The fixed body of a 1 to 2 in inside micrometer guides an 8 mm sliding tube and carries the 9/32-40 nut of its measuring screw. Measured from its front face, a jaw with an 11 mm bore covers the first 11 mm, and a 2.5 mm key enters from below at 5.5 mm. A scale sleeve, 12 mm in bore and 31.45 mm long, follows; it turns for zeroing against a leaf spring 16 x 3.5 x 0.8 mm, bowed 0.42 mm when free and 0.14 mm in place. The screw's head must stop at 55 mm, and a thimble of 14 mm bore passes over everything behind the jaw. Thread wear is taken up by an M11 x 0.5 ring nut, 10.5 mm long, whose last 3 mm is a 1:5 cone from 10.1 to 9.5 mm. The contacts put 6 N on the tube, 24.7 mm off the axis, and may tilt only a few microns. 3,000 a year.

Tilt decides this part, so the guide takes most of the length: 43 mm of 8 mm bore. Free-cutting steel 11SMnPb30 is turned, reamed and tapped in one chucking, which keeps guide and nut on one axis. The jaw's seat is 0.015 mm oversize for a press fit, so the bore is honed after pressing and then lapped to its tube. An 8.4 mm chamber from 43 to 47.5 mm lets the hone run out.

The last 7.5 mm holds the thread, nearly 12 turns. Two crossing slits, 0.5 mm wide and 11 mm deep, make four fingers that reach into the thinner chamber wall, where they can bend as the ring nut's cone closes them.

A 13.4 mm rim stops the sleeve with 0.05 mm of end play and still passes inside the thimble. The leaf spring's pocket is 1.2 mm deep and leaves 0.8 mm of wall over the guide bore.

CAD program (CadQuery, mm):

```python
"""Barrel."""

import cadquery as cq

INCH = 25.4
RUN = 0.03
PRESS = 0.015
EDGE, SMALL_EDGE = 0.3, 0.15
RELIEF_W, UNDERCUT = 1.5, 0.8  # reliefs before shoulders
HUB_L = 11
LUG_X = HUB_L / 2
TUBE_D = 8
KEY_D = 2.5
SEAT_D, BARREL_D, BARREL_L, BODY_L = 11, 12, 55, 43.5
GUIDE_L, NUT_X, CHAMBER_D = 43, 47.5, 8.4  # a chamber between guide and nut lets the hone run out and the nut's fingers bend
RIM_D = 13.4
RIM_L = 1
SCREW_D = 9 / 32 * INCH  # the measuring thread, 9/32-40 right hand: ground after hardening to 0.002 of lead in an inch, and its nut lapped
WEAR_THREAD, WEAR_THREAD_TO, SLIT_W, SLIT_L = 11, 49, 0.5, 11
TAPER_D, TAPER = 9.4, 1 / 5
POCKET_L, POCKET_W, POCKET_DEPTH = 18.4, 4, 1.2
RIM_X = BODY_L - RIM_L
POCKET_X, POCKET_FLOOR = (HUB_L + RIM_X) / 2, BARREL_D / 2 - POCKET_DEPTH


def section(*points):
    return cq.Workplane("XY").polyline([(x, d / 2) for x, d in points]).close()


def start(x, d, edge=EDGE):
    """A diameter that begins at x with a chamfer."""
    return [(x, d - 2 * edge), (x + edge, d)]


def end(x, d, edge=EDGE):
    """A diameter that ends at x with a chamfer."""
    return [(x - edge, d), (x, d - 2 * edge)]


def step(x, *diameters):
    return [(x, d) for d in diameters]


WEAR_CORE = WEAR_THREAD - UNDERCUT
BARREL_REAR = [*end(WEAR_THREAD_TO, WEAR_THREAD, UNDERCUT / 2), (BARREL_L - (WEAR_CORE - TAPER_D) / TAPER, WEAR_CORE), (BARREL_L, TAPER_D)]

barrel = section(
    *start(0, SEAT_D + PRESS), *step(HUB_L, SEAT_D + PRESS, BARREL_D - RUN), *step(RIM_X, BARREL_D - RUN, RIM_D), *end(BODY_L, RIM_D, SMALL_EDGE),
    (BODY_L, WEAR_CORE), *step(BODY_L + RELIEF_W, WEAR_CORE, WEAR_THREAD), *BARREL_REAR,
    (BARREL_L, SCREW_D), *step(NUT_X, SCREW_D, CHAMBER_D), *step(GUIDE_L, CHAMBER_D, TUBE_D), (EDGE, TUBE_D), (0, TUBE_D + 2 * EDGE),
).revolve(360, (0, 0, 0), (1, 0, 0))

pocket = cq.Workplane("XY", origin=(POCKET_X, 0, -POCKET_FLOOR)).slot2D(POCKET_L, POCKET_W).extrude(-POCKET_DEPTH)
key_hole = cq.Workplane("XY", origin=(LUG_X, 0, 0)).circle(KEY_D / 2).extrude(-SEAT_D)
barrel = barrel.cut(pocket).cut(key_hole)

slit_plane = cq.Workplane("YZ", origin=(BARREL_L, 0, 0))
slits = slit_plane.rect(BARREL_D, SLIT_W).extrude(-SLIT_L).union(
    slit_plane.rect(SLIT_W, BARREL_D).extrude(-SLIT_L, combine=False)
)

result = barrel.cut(slits)
```
